- Job: the running track for grooved rollers along one side of a 3,500 mm aluminium rail.
- The rollers' grooves are ground for a 10 mm rod. Each roller presses with up to about 670 N and rolls at 4,000 mm/min.
- The rod slides endwise into a groove in the rail, 10.2 mm wide, whose lips are then rolled down on it.
- A flat steel plate is screwed against each end of the rail and covers the rod's ends. It must seat on the rail, not on the rod.
- Air of 5 to 35 °C, with grinding dust and spatter.
- Two in each machine, 800 a year.

Rollers on a narrow line of contact, in dust, ask for a hard and smooth surface. Hardened, ground shafting is sold in 10 mm, so the rod is only cut to length.

The one size left to choose is that length. At 3,498 mm the rod ends 1 mm inside the rail at each end, and the end plates seat on aluminium. The gap must also survive cold, as aluminium shrinks more than steel: 3,500 × 11e-6 = 0.04 mm for each kelvin. The 2 mm in all would last for some 50 K, far more than the workshop's range.

There are no holes or flats. The rolled lips hold the rod along its whole length, and any cross hole would need hard drilling and interrupt the track.

The part in CadQuery (millimetres):

```python
"""Rail rod."""

import cadquery as cq

RAIL_L = 3500
ROD_D = 10
ROD_SHORT = 1  # at each end, so that the end plates seat on the aluminium

d = ROD_D
z0 = ROD_SHORT
z1 = RAIL_L - ROD_SHORT

result = cq.Workplane("XY", origin=(0, 0, z0)).circle(d / 2).extrude(z1 - z0)
```
